An oven's thermostat feels the temperature through a liquid-filled copper bulb, which must lie against a warm aluminium plate. Design what holds it there. Take the plate's face and the axis of a stud as datums.

- The stud is M6 and level. Its nut has a 14.2 mm flange and also clamps the plate.
- The bulb is 5 mm in diameter and 65 mm long. It lies level, centred on the stud, with its axis 14 mm below. A thin tube leaves one end and must not be pinched.
- The nut's force must not crush the bulb.
- The plate reaches 37 mm to each side of the stud. Another clamp begins 28 mm below the stud, and insulation 17.5 mm from the plate.
- The plate may reach about 250 °C, by estimate. Paint and plating are not allowed.
- 600 a year.

The copper bulb is soft, so the nut must not press on it. The clip has a flat tab that takes the nut's force straight to the plate, and a folded channel beside it for the bulb.

The channel's roof is 5 mm above the plate, the same as the bulb's diameter, so the bulb is kept on the plate but not squeezed flat. The sides are 4.8 mm apart, 0.2 mm less than the bulb, and grip it. The free side stops 0.5 mm short of the plate, so it cannot hold the clip off.

I cut and fold it from 0.3 mm quarter-hard stainless 304, which needs no coating in the heat. The sheet is so thin because the sides must give as the bulb is pushed in. In 0.8 mm sheet, opening so short a channel by 0.2 mm would take about 700 MPa, and soft 304 yields near 210 MPa, after some 0.06 mm. The sides would then press the bulb with over 600 N along their 55 mm, enough to flatten soft copper. In 0.3 mm sheet, opening it by 0.2 mm takes about 330 MPa, which soft 304 would not stand but quarter-hard does, as it yields above 500 MPa. The grip is about 100 N.

The clip is 55 mm long and leaves 5 mm of bulb free at each end, clear of the thin tube. The 6.6 mm hole fits the M6 stud, and 4.2 mm remains between nut flange and channel.

The model, in FreeCAD:

```python
"""Sensor clip. Z is the stud's axis, away from the plate's face at Z = 0; X points up, so the bulb lies toward -X."""

import FreeCAD as App
import Part
from FreeCAD import Vector

BULB_D = 5
BULB_L = 65
CLIP_T = 0.3  # quarter-hard, so that the sides give as the bulb is pushed in
CLIP_REACH = 14

jaws = BULB_D - 0.2
near, far = jaws / 2 - CLIP_REACH, -jaws / 2 - CLIP_REACH
width = BULB_L - 10

# Section of a folded sheet; the inside radius is one thickness.
section = [
    (far, 0.5),
    (far, BULB_D),
    (near, BULB_D),
    (near, 0),
    (9, 0),
    (9, CLIP_T),
    (near + CLIP_T, CLIP_T),
    (near + CLIP_T, BULB_D + CLIP_T),
    (far - CLIP_T, BULB_D + CLIP_T),
    (far - CLIP_T, 0.5),
]
points = [Vector(x, -width / 2, z) for x, z in section]
clip = Part.Face(Part.makePolygon(points + points[:1])).extrude(Vector(0, width, 0))


def bend_edges(shape, corners):
    """Edges across the sheet at the given corners of the section."""
    centres = [Vector(x, 0, z) for x, z in corners]
    return [e for e in shape.Edges if any((e.CenterOfMass - c).Length < 0.01 for c in centres)]


inside = [section[1], section[2], section[6]]
outside = [section[3], section[7], section[8]]
clip = clip.makeFillet(CLIP_T, bend_edges(clip, inside))
clip = clip.makeFillet(2 * CLIP_T, bend_edges(clip, outside))

clip = clip.cut(Part.makeCylinder(3.3, CLIP_T + 2, Vector(0, 0, -1)))

result = clip
Part.show(result)
```
